Two cables come along a robot's arm in corrugated conduits and enter the elbow through a port in its flat side wall. This part covers the port and holds the ends of the conduits. Positions are from the port's centre, x to the rear and z up.

- Port: 44 mm along x, 52 along z.
- The wall has M4 threads at x = −24 and 38, z = ±41.
- The upper arm swings past close by. Stay within x = −36 to 50 and z = ±50 on the wall.
- Conduits: 28.5 mm in diameter, arriving side by side from behind and outside. Their bought fittings have an M25 × 1.5 thread 8 mm long, a hexagon 32 mm across flats and a lock nut 3.5 mm thick.
- Each conduit holds a 12 mm cable that must not bend tighter than 36 mm.
- The conduits tug and flex at every move, in dust and coolant mist. The box is bedded on the wall in liquid sealant.
- Needed: 300 a year.

The cables arrive from behind but have to go straight into the wall. A face square to the rear would make them turn 90° inside the box. So the box is a wedge with a sloping face, and they turn only 41°. It stands 46 mm off the wall.

The face has two 25.4 mm holes, 35 mm apart, which leaves 3 mm between the two hexagons when their flats face each other. It is 3.5 mm thick: with the 3.5 mm nut that uses 7 of the fitting's 8 mm of thread. The other walls are 3 to 5 mm, as the conduits tug at them.

A foot plate of 78 × 92 mm, 3 thick, carries the four screws outside the body, where a driver reaches them. Its thinness keeps the heads low, where the arm swings past.

The hollow wedge with its slanted holes would need a mould with slides. At 300 a year it is sintered from PA12, which is tough and needs no tool.

The part in CadQuery (millimetres):

```python
"""Elbow cable box. A wedge over the elbow's port, which turns the conduits to the rear.

The port's centre is at x = 18, y = -60, z = 0; x runs to the rear, z up, and -y out of the wall.
"""

import cadquery as cq

CLEARANCE = 4.5  # for M4 screws
GLAND_THREAD, GLAND_PLAY = 25, 0.4  # M25 x 1.5 for conduit AD28.5
HOUSING_NEAR = -60

FRONT, REAR, HALF, FOOT = -14, 64, 46, 3
APEX, HEEL, TOE = cq.Vector(16, -108), cq.Vector(62, -68), -10
BODY, WALL, FACE_WALL = 36, 4, 3.5
GLANDS = (-17.5, 17.5)

slope = (HEEL - APEX).normalized()
ELBOW_GLAND_FACE = cq.Plane(
    origin=(APEX + HEEL) * 0.5,
    xDir=(0, 0, 1),
    normal=(slope.y, -slope.x, 0),
)
middle = (FRONT + REAR) / 2

foot = (
    cq.Workplane("XZ", origin=(middle, HOUSING_NEAR, 0))
    .rect(REAR - FRONT, 2 * HALF)
    .extrude(FOOT)
    .edges("|Y")
    .fillet(5)
)

wedge = (
    cq.Workplane("XY")
    .polyline([
        (TOE, HOUSING_NEAR - 1),
        (TOE, HOUSING_NEAR - FOOT),
        (APEX.x, APEX.y),
        (HEEL.x, HEEL.y),
        (HEEL.x, HOUSING_NEAR - 1),
    ])
    .close()
    .extrude(BODY, both=True)
    .edges("<Y")
    .fillet(3)
)

down, inward = slope * WALL, ELBOW_GLAND_FACE.zDir * -FACE_WALL
apex, heel = APEX + inward + down, HEEL + inward - down
room = (
    cq.Workplane("XY")
    .polyline([
        (TOE + WALL + 2, HOUSING_NEAR),
        (TOE + WALL + 2, HOUSING_NEAR - FOOT),
        (apex.x, apex.y),
        (heel.x, heel.y),
        (heel.x, HOUSING_NEAR),
    ])
    .close()
    .extrude(BODY - WALL, both=True)
)

box = foot.union(wedge).cut(room)

# screw holes in the foot
box = (
    box.copyWorkplane(cq.Workplane("XZ", origin=(middle, HOUSING_NEAR - FOOT, 0)))
    .rarray(REAR - FRONT - 16, 2 * (HALF - 5), 2, 2)
    .hole(CLEARANCE)
)

# gland holes in the sloping face
box = (
    box.copyWorkplane(cq.Workplane(ELBOW_GLAND_FACE))
    .pushPoints([(x, 0) for x in GLANDS])
    .hole(GLAND_THREAD + GLAND_PLAY, FACE_WALL + 0.3)
)

result = box
```
